- Ring round the propeller of a hand-held model submarine. It also carries the shaft's last bearing.
- Datum: shaft axis, at a plane 8 mm ahead of the propeller's middle; distances count aft.
- Propeller: 26.4 mm swept diameter; hub from 4.1 to 11.9 mm.
- Shaft: 4.75 mm cross axle, turned by finger, passing right through.
- Support: two fixed 4.75 mm cross axles with 1.8 mm ribs, 8 mm to each side of the shaft. They come from ahead and end at -0.1 mm.
- Bushes ahead end at -4.05 mm. The rudder's hinge begins at 13 mm. A boom passes 20 mm above the shaft.
- The model, up to 300 g, may be picked up by this ring.
- One a year; dry indoor use.

The ring needs a bar across it, because both support axles and the shaft lie near the middle. I put the bar ahead of the propeller, from -3.9 to 3.9 mm. That leaves 0.2 mm to the hub and gives the support axles 3.8 mm of grip, all that their length allows.

The bore is 28 mm, so the blades run 0.8 mm clear. Outside, the ring is 31.6 mm across with a 1.8 mm wall. Round the front of the bar it steps down to 30.2 mm. A thinner web ties the ends of the bar into the ring. The back edge stops at 10.6 mm, 2.4 mm short of the rudder's hinge.

It is printed in resin, standing on its bar, so all three holes are upright and keep their shape. The shaft hole is reamed to 4.85 mm. The cross holes hold the axles by the rib tips.

The part in FreeCAD (millimetres):

```python
"""Duct."""

import math
import FreeCAD as App
import Part
from FreeCAD import Vector

P = 8  # hole and stud pitch
TIP_GRIP = 0.03  # a printed cross hole grips only the tips of the axle's ribs, and its flanks have the axle's size
PRINTED_FIT = (TIP_GRIP, 0)
BEAM_W = 7.4
BEAM_T = 7.8
HOLE_D = 4.85
RECESS_D, RECESS_DEPTH = 6.2, 0.8  # counterbore at each end of the shaft hole
AXLE_D, AXLE_RIB = 4.75, 1.8
DUCT_D, DUCT_NECK_D, DUCT_BORE, DUCT_LENGTH = 31.6, 30.2, 28, 10.6
SIDES = (-1, 1)  # port, starboard


def slab(face, half):
    return face.translated(Vector(0, 0, -half)).extrude(Vector(0, 0, 2 * half))


def turned(*profile):
    """A body of revolution from (radius, length) points."""
    points = [Vector(x, 0, z) for x, z in profile]
    face = Part.Face(Part.makePolygon(points + points[:1]))
    return face.revolve(Vector(0, 0, 0), Vector(0, 0, 1), 360)


def cross(tips=0, flanks=0):
    """Section of the cross axle, or of a hole that is so much tighter."""
    radius, h = (AXLE_D - tips) / 2, (AXLE_RIB - flanks) / 2
    x = math.sqrt(radius**2 - h**2)
    rib = [
        Part.Arc(Vector(x, -h, 0), Vector(radius, 0, 0), Vector(x, h, 0)).toShape(),
        Part.makeLine(Vector(x, h, 0), Vector(h, h, 0)),
        Part.makeLine(Vector(h, h, 0), Vector(h, x, 0)),
    ]
    edges = [e.rotated(Vector(0, 0, 0), Vector(0, 0, 1), angle) for angle in (0, 90, 180, 270) for e in rib]
    return Part.Face(Part.Wire(edges))


def axle_hole(length=P, fit=PRINTED_FIT):
    return slab(cross(*fit), length / 2)


def pin_hole(thick=BEAM_T, d=HOLE_D, recess=RECESS_D):
    floor, top = thick / 2 - RECESS_DEPTH, thick / 2 + 0.1
    half = [(d / 2, floor), (recess / 2, floor), (recess / 2, top), (0, top)]
    return turned(*[(r, -z) for r, z in half[::-1]], *half)


def bar(x, width):
    """Plan of a beam with round ends, centred at -x and x."""
    h = width / 2
    return Part.Face(Part.Wire([
        Part.makeLine(Vector(-x, -h, 0), Vector(x, -h, 0)),
        Part.Arc(Vector(x, -h, 0), Vector(x + h, 0, 0), Vector(x, h, 0)).toShape(),
        Part.makeLine(Vector(x, h, 0), Vector(-x, h, 0)),
        Part.Arc(Vector(-x, h, 0), Vector(-x - h, 0, 0), Vector(-x, -h, 0)).toShape(),
    ]))


front, r = -BEAM_T / 2, DUCT_BORE / 2
duct = turned((r, front), (DUCT_NECK_D / 2, front), (DUCT_NECK_D / 2, 0), (DUCT_D / 2, 0), (DUCT_D / 2, DUCT_LENGTH), (r, DUCT_LENGTH))
beam = slab(bar(r - 3.4, BEAM_W), BEAM_T / 2)
web = Part.makeBox(DUCT_NECK_D, BEAM_W - 1, 5, Vector(-DUCT_NECK_D / 2, -(BEAM_W - 1) / 2, -2.5))
web = web.common(Part.makeCylinder(r + 0.5, 5, Vector(0, 0, -2.5)))
body = duct.fuse([beam, web]).removeSplitter()

holes = [pin_hole()] + [axle_hole().translated(Vector(s * P, 0, 0)) for s in SIDES]
result = body.cut(holes).removeSplitter()
Part.show(result)
```
